We need the shaft that carries the thumb's push into the turn counter of a bench coil winder. It swings 33° and back at each zeroing. Measure x from the middle of the counter, toward the lever.

- Bearings: 8.1 mm holes in two 1.5 mm sheet sides, outer faces at x = ±40.
- Carrier inside the case: 8.1 mm bore, driven by a 2.5 mm spring pin at x = 35.3, upright at rest.
- Spacer: 8.1 mm bore, between the right side and the lever.
- Lever: 1.5 mm sheet, inner face at x = 52. Its hole has two flats 5.3 mm apart, facing front and back at rest. A 1 mm washer and an M5 lock nut, 6.2 mm high, hold it.

The worst push is 60 N at x = 63, on a 29.5 mm arm. A gear passes the left end at x = -47, and a bobbin flange may stand at x = 74 on the right. Indoor use, sometimes damp. Quantity: 5,000 a year.

Everything on this shaft slides on from an end, so I keep it at 8 mm from the left end to the lever and turn it from free-cutting steel bar. It runs from x = -41 to 62, clear of the gear and the bobbin.

Two milled flats, 5.2 mm apart, turn with the lever. They start at x = 52, where the full diameter leaves two shoulders for the lever to sit on. They end at 53.3, 0.2 mm inside the lever's outer face, so the nut clamps the lever and not the shaft. A neck of 3.9 mm, just under the M5 thread's core, lets the thread run out beneath the washer.

The cross hole for the carrier's pin lies parallel to the flats, which sets the lever's angle to the carrier. It also weakens the shaft close to the bearing. The push acts 24 mm outside the bearing: 60 × 24 = 1,440 N mm, on about 24 mm³, is 60 MPa. This steel needs no hardening for that.

The shaft is left bare, so its behaviour in damp air is to be tested.

The model, in build123d:

```python
"""Reset shaft, drawn along z: z here is the brief's x. At rest +x faces the front and +y points up."""

from build123d import *

M5 = 5
BORE = 10
EDGE = 0.5
FLOAT = 0.3  # end float
DRUMS = 5
CASE = 40
BODY_T = 1.5
PLATE_T = 1.5
INSIDE = CASE - BODY_T
CLIP_T = 0.6
BUSH_L = 3
BUSH_T = 0.75
END_PLAY = 0.1  # of other parts in the counter; here it only helps to place the carrier's pin
STACK_END = CASE + BUSH_T - BUSH_L - END_PLAY - CLIP_T
DRUM_PITCH = 13.8
BAND = (4.8, 9.8)
DRUM_X = [STACK_END - (DRUMS - i) * DRUM_PITCH for i in range(DRUMS)]
SIDE_ROOM = 0.7
FIN_T = 1.4
EAR_X = INSIDE - FLOAT / 2
CARRY_X = [x - DRUM_PITCH + BAND[1] + SIDE_ROOM for x in DRUM_X]
FIN_X = [CARRY_X[0] - END_PLAY - FIN_T / 2 + i * DRUM_PITCH for i in range(DRUMS + 1)]
RESET_D = 8
RESET_FLAT = 2.6
RESET_X0 = -41
RESET_X1 = 62
RELIEF_D = 3.9
RELIEF_W = 1.3
RESET_PIN = 2.5
RESET_PIN_X = (FIN_X[-1] - FIN_T / 2 + EAR_X) / 2
LEVER_X = 52
STUD_X = LEVER_X + PLATE_T - 0.2  # short of the lever's face, so that the nut clamps the lever on the flats' ends


def outline(*corners):
    """A polygon; a corner (x, y, r) is rounded."""
    with BuildSketch() as sketch:
        Polygon(*[c[:2] for c in corners], align=None)
        for x, y, r in (c for c in corners if len(c) == 3):
            fillet(sketch.vertices().sort_by_distance((x, y, 0))[0], r)
    return sketch.sketch


def turned(*corners):
    """An outline of (radius, z) revolved about z."""
    with BuildPart() as part:
        with BuildSketch(Plane.XZ):
            add(outline(*corners))
        revolve(axis=Axis.Z)
    return part.part


def flat(height, start, end):
    """What is milled off a shaft to leave a flat on +x."""
    return Solid.make_box(BORE, BORE, end - start, Plane((height, -BORE / 2, start)))


def radial(z, angle=0, r=0):
    """A place on a round piece whose z axis points outward."""
    return Rot(0, 0, angle) * Pos(r, 0, z) * Rot(0, 90, 0)


r, stud, neck = RESET_D / 2, M5 / 2, RELIEF_D / 2
with BuildPart() as shaft:
    add(turned((0, RESET_X0), (r - EDGE, RESET_X0), (r, RESET_X0 + EDGE), (r, STUD_X), (neck, STUD_X), (neck, STUD_X + RELIEF_W), (stud, STUD_X + RELIEF_W),
               (stud, RESET_X1 - EDGE), (stud - EDGE, RESET_X1), (0, RESET_X1)))
    with PolarLocations(0, 2):
        add(flat(RESET_FLAT, LEVER_X, STUD_X), mode=Mode.SUBTRACT)
    with Locations(radial(RESET_PIN_X, 90)):
        Hole(RESET_PIN / 2)

result = shaft.part
```
